- Job: close the front deck of a laboratory balance and frame its bubble level.
- Datum: middle of the base's front edge, at deck height. Sizes run sideways, back and up.
- Base outline: straight front edge to 84 mm each side, then a corner bulging 4 mm beyond its chord, to 115 mm sideways and 27 mm back. Outline and front edge are taken 16 mm below the deck; the walls lean in 1.5° going up.
- Behind: a housing wall 27 mm back. Its top is 18 mm up, level to 98 mm each side, then falling 7.5 mm by 115 mm. The cover continues that surface.
- In front: the housing steps down to a ledge 12 mm below the deck, within 76 mm each side and 3.2 mm of the front. The step must be hidden.
- Deck holes: two of 3.4 mm, 35 mm each side and 15 mm back, reached only from below.
- Level: 13 mm across, 57 mm right and 16 mm back, top 16.5 mm up.
- Sees spills, ethanol wipes and resting hands. 3,000 a year.

The cover has to follow the base's rounded corners and the housing's sloping shoulders, and show no fixings. At 3,000 a year a moulded ABS shell does both, with 2.5 mm walls and an open underside so that it draws straight off the core.

Two bosses stand on the deck over its holes. Their 2.3 mm pilots take 2.9 mm tapping screws from below, so the top stays unbroken.

The rear edge keeps 0.2 mm from the housing wall at deck height. From there the crown falls forward and towards the corners, and spills run off. In the middle of the front an apron hangs down over the housing's step and ends 0.3 mm above the ledge.

The level shows through a 13.2 mm bore, 0.1 mm clear all round. A ring 17 mm across and 6 mm deep lines that bore, so no thin edge surrounds the level. Below the top wall its outside narrows downwards by 1.5°, to draw off the core; a ring that narrowed upwards over its whole depth would leave an undercut of about 0.1 mm a side there. At the front the ring stands up to 2.6 mm above the sloping crown, and that part narrows upwards by 1.5°, to leave the cavity.

Behind the level the crown stands 0.5 mm above the level's top. A spill there runs over the level, and some can seep through the 0.1 mm gap onto the deck, whose only holes lie under the clamped bosses.

The model, in build123d:

```python
"""Deck cover. The brief's datum lies at (0, -125, 64); x runs to the right, y back and z up."""

from functools import cache
from math import atan2, cos, degrees, radians, sin
from build123d import *

WALL, DRAFT, RIB_DRAFT = 2.5, 1.5, 0.6
PILOT = 2.3
BOSS = 6.4
BASE_FRONT, BASE_BACK, BASE_HALF, WAIST = -125, 134, 115, 104
SIDE_FRONT, SIDE_BACK = -98, 100
CORNERS = [((84, BASE_FRONT), (BASE_HALF, SIDE_FRONT)), ((BASE_HALF, SIDE_BACK), (90, BASE_BACK))]
CORNER_BULGE = 4
SEAM_Z = 42
DECK_Z = 64
SHOULDER_Z = 82
SHOULDER_HALF = 98
SHOULDER_DROP = 7.5
APRON_HALF = 76
APRON_Z = 52
DECK_SCREWS = [(-35, -110), (35, -110)]
LEVEL_AT, LEVEL_D, LEVEL_Z = (57, -109), 13, 80.5
Y = Plane.XZ
Z = Plane.XY


class via(tuple):
    """A point of an outline through which an arc passes."""


def outline(*points):
    """A face from corners (u, v), rounded corners (u, v, r) and via points."""
    edges, count = [], len(points)
    for k, p in enumerate(points):
        q, r = points[(k + 1) % count], points[(k + 2) % count]
        if not isinstance(p, via):
            edges.append(Edge.make_three_point_arc(p[:2], tuple(q), r[:2]) if isinstance(q, via) else Edge.make_line(p[:2], q[:2]))
    face = Face(Wire(edges))
    for u, v, r in (p for p in points if len(p) == 3):
        face = face.fillet_2d(r, [face.vertices().sort_by_distance((u, v, 0))[0]])
    return face if face.normal_at().Z > 0 else -face


def both(*half):
    """An outline that is symmetric about u = 0, from its right half."""
    return outline(*half, *(type(p)((-p[0], *p[1:])) for p in half[::-1] if p[0]))


def rect(u0, u1, v0, v1, r=0):
    return outline(*((u, v, r) if r else (u, v) for u, v in ((u0, v0), (u1, v0), (u1, v1), (u0, v1))))


def discs(d, *places):
    return [Face(Wire.make_circle(d / 2, Plane((*p, 0)))) for p in places or [(0, 0)]]


def inset(face, by):
    return Face(face.outer_wire().offset_2d(-by, Kind.INTERSECTION)) if by else face


def polar(r, angle, about=(0, 0)):
    return about[0] + r * cos(radians(angle)), about[1] + r * sin(radians(angle))


def prisms(faces, start, end, draft=0, along=Z, true=None):
    """Sketches extruded from level start to end, narrowing by the draft; they have their size at level true."""
    sign, solids = -1 if along is Y else 1, []
    way = along.z_dir * sign * (end - start)
    for face in faces if isinstance(faces, list) else [faces]:
        solid = Solid.extrude(along.offset(sign * start) * face, way)
        if draft:
            walls = [f for f in solid.faces() if abs(f.normal_at().dot(along.z_dir)) < 0.5]
            solid = solid.draft(walls, Plane(along.offset(sign * (start if true is None else true)).origin, z_dir=way), draft)
        solids.append(solid)
    return solids


def pad(*args, **words):
    add(prisms(*args, **words))


def cut(*args, **words):
    add(prisms(*args, **words), mode=Mode.SUBTRACT)


def keep(*args, **words):
    add(prisms(*args, **words), mode=Mode.INTERSECT)


def bosses(places, root, end, d=BOSS, hole=PILOT, along=Z, floor=1):
    pad(discs(d, *places), root, end, RIB_DRAFT, along, true=end)
    cut(discs(hole, *places), end, root + (floor if end > root else -floor), 0, along)


def corner(a, b, out):
    """The point that lies out from the middle of a corner's chord, and the angle of that way."""
    angle = degrees(atan2(b[1] - a[1], b[0] - a[0])) - 90
    return polar(out, angle, ((a[0] + b[0]) / 2, (a[1] + b[1]) / 2)), angle


SIDE_MID = (SIDE_FRONT + SIDE_BACK) / 2


def base_plan(w=0):
    (a, b), (c, d) = CORNERS
    return inset(both(a, via(corner(a, b, CORNER_BULGE)[0]), b, via((WAIST, SIDE_MID)), c, via(corner(c, d, CORNER_BULGE)[0]), d), w)


def shoulder(w=0):
    return inset(both((SHOULDER_HALF + 2 * (BASE_HALF - SHOULDER_HALF), 0), (SHOULDER_HALF + 2 * (BASE_HALF - SHOULDER_HALF), SHOULDER_Z - 2 * SHOULDER_DROP), (SHOULDER_HALF, SHOULDER_Z)), w)


@cache
def deck(w=0):
    with BuildPart() as crown:
        for y, edge, middle in ((SIDE_FRONT + 1, SHOULDER_Z - 0.5, SHOULDER_Z + 0.3), (BASE_FRONT - 1, 68.5, 78.5)):
            add(Y.offset(-y) * both((120, 40), (120, edge - w), via((0, middle - w))))
        loft(ruled=True)
    with BuildPart() as p:
        pad(base_plan(w), APRON_Z - 2, 90, DRAFT, true=SEAM_Z + 6)
        keep(rect(-140, 140, -140, SIDE_FRONT - 0.2 - w), APRON_Z - 3, 91, RIB_DRAFT, true=DECK_Z)
        keep(shoulder(w), -140, 140, along=Y)
        add(crown.part, mode=Mode.INTERSECT)
    return p.part


def apron():
    """Front view of all that lies under the deck cover's rim."""
    return both((150, 20), (150, DECK_Z), (APRON_HALF - 0.3, DECK_Z), (APRON_HALF - 0.5, APRON_Z + 0.3))


with BuildPart() as room:  # leaves the level's ring standing, narrowing downwards to draw off the core
    add(deck(WALL))
    cut(discs(LEVEL_D + 4, LEVEL_AT), LEVEL_Z + 2, LEVEL_Z - 6, DRAFT, true=LEVEL_Z - 6)

with BuildPart() as p:
    add(deck())
    add(room.part, mode=Mode.SUBTRACT)
    cut(apron(), -140, -90, along=Y)
    cut(rect(-100, 100, BASE_FRONT + 5, -90), 40, DECK_Z)
    bosses(DECK_SCREWS, 78.5, DECK_Z)
    pad(discs(LEVEL_D + 4, LEVEL_AT), LEVEL_Z - 3, LEVEL_Z, DRAFT)  # above the crown the ring narrows upwards
    cut(discs(LEVEL_D + 0.2, LEVEL_AT), LEVEL_Z - 7, LEVEL_Z + 2, RIB_DRAFT, true=LEVEL_Z)

result = p.part
```
